This flap closes the rear grinding window of a belt grinder and must stay shut, or open, without a catch. The rear wall is upright and turns into a 45 degree slope; take that corner as datum. The window is 124 mm wide and runs from 57 mm below the corner to 52 mm up the slope, and a work rest passes through it with its top 47 mm below the corner. A weld-on strip hinge, its leaf 1.5 mm thick, has its pin 60 mm up the slope. A switch magnet has two M4 holes, one 22 mm above the other; the point midway between them lies 24 mm below the corner and 53 mm right of the window's middle, seen from outside. Sparks strike the inside; 400 a year.

With the hinge on the slope, the flap's own weight keeps it down when shut and holds it when thrown over, so a plain sheet is enough. I use 2 mm DC01, laser-cut and bent once by 45 degrees to follow the wall.

At 144 mm wide it overlaps the window by 10 mm on each side. The skirt is 45 mm long and ends between 2 and 3 mm above the work rest, which closes the window without touching the rest. The upper edge starts 4.5 mm from the pin and so clears the hinge's knuckles. The only holes are two of 4.5 mm for the magnet. The flap weighs little more than 0.2 kg, which a fingertip lifts.

The model, in build123d:

```python
"""Hatch. The origin lies 60 mm up the slope from the wall's corner, at mid-width on the sheet's inner face, 1.5 mm off the wall;
x points right as seen from outside, y up the slope and z outward."""

from math import acos, radians, sin, tan
from build123d import *

RIGHT = (1, 0, 0)
AFT = (0, 1, 0)
CUT = Mode.SUBTRACT
CLEAR = {4: 4.5, 5: 5.5, 6: 6.6, 8: 9, 10: 11, 12: 13.5}
BASE_TOP = 54
COLUMN_H = 790
HEAD_Z = BASE_TOP + COLUMN_H
REAR_Y = 488
REAR_H = 211
KNUCKLE = 3.5
LEAF_T = 1.5
HATCH_AT, HATCH_W, HATCH_SKIRT = 60, 144, 45  # its hinge lies on the slope, so that its weight keeps it shut or open
DOOR_T = 2
SENSOR_Z = 187
SENSOR_HOLES = [(19, -11), (19, 11)]


def side(x=0):
    """The plane at x that is drawn in (y, z) and extrudes to the right."""
    return Plane.YZ.offset(x)


def aim(at, way, spin=0):
    """The place at a point whose z points along one of the six ways."""
    return Plane(at, x_dir=AFT if way[0] else RIGHT, z_dir=way).location * Rot(0, 0, spin)


def outline(*corners):
    """A face through corners (u, v) or (u, v, radius)."""
    points, ends, edges = [Vector(c[0], c[1]) for c in corners], [], []
    for k, corner in enumerate(corners):
        here, radius = points[k], corner[2] if len(corner) > 2 else 0
        back, on = (points[k - 1] - here).normalized(), (points[(k + 1) % len(points)] - here).normalized()
        half = acos(max(-1, back.dot(on))) / 2
        ends.append((here + back * radius / tan(half), here + on * radius / tan(half)))
        if radius:
            edges.append(Edge.make_three_point_arc(ends[k][0], here + (back + on).normalized() * radius * (1 / sin(half) - 1), ends[k][1]))
    edges += [Edge.make_line(a[1], b[0]) for a, b in zip(ends, ends[1:] + ends[:1]) if (a[1] - b[0]).length > 1e-6]
    face = Face(Wire.combine(edges)[0])
    return face if face.normal_at().Z > 0 else -face


def folded(t, *corners, r=None):
    """The section of a sheet that lies to the right of a line through corners; its bends have the inner radii r, or else t, or t + 2 in plate."""
    r = r or [t if t < 6 else t + 2] * (len(corners) - 2)
    points, near, far = [Vector(*c) for c in corners], [], []
    ways = [(b - a).normalized() for a, b in zip(points, points[1:])]
    for here, inner, a, b in zip(points, [0, *r, 0], ways[:1] + ways, ways + ways[-1:]):
        across = here + Vector(a.Y + b.Y, -a.X - b.X) * t / (1 + a.dot(b))
        turn = a.cross(b).Z
        radii = (0, 0) if abs(turn) < 1e-9 else (inner, inner + t) if turn > 0 else (inner + t, inner)
        near.append((here.X, here.Y, radii[0]))
        far.append((across.X, across.Y, radii[1]))
    return outline(*near, *far[::-1])


def prism(face, plane, length, mode=Mode.ADD):
    extrude(plane * face, amount=length, dir=plane.z_dir, mode=mode)


def rounds(d, plane, length, places=((0, 0),), mode=Mode.ADD):
    for place in places:
        prism(Pos(*place) * Face(Wire.make_circle(d / 2)), plane, length, mode)


def holes(d, plane, depth, places=((0, 0),)):
    rounds(d, plane, depth, places, CUT)


HEAD = Pos(0, 0, HEAD_Z)
SLOPE = Pos(0, 0, REAR_H) * Rot(0, 0, 180) * Rot(45, 0, 0)  # on the rear wall, with y up its slope
HATCH = HEAD * Pos(0, REAR_Y, 0) * SLOPE * Pos(0, HATCH_AT, KNUCKLE)
HATCH_SHEET = HATCH * Pos(0, 0, LEAF_T - KNUCKLE)
MAGNET = HEAD * aim((-HATCH_W / 2, REAR_Y + LEAF_T + DOOR_T, SENSOR_Z), AFT)

knee, (y, z) = -HATCH_AT - LEAF_T * tan(radians(22.5)), polar(-HATCH_SKIRT, 45)
with BuildPart() as hatch:
    prism(folded(DOOR_T, (-KNUCKLE - 1, 0), (knee, 0), (knee + y, z)), side(-HATCH_W / 2), HATCH_W)
    holes(CLEAR[4], Plane(HATCH_SHEET.inverse() * MAGNET), -DOOR_T, SENSOR_HOLES)

result = hatch.part
```
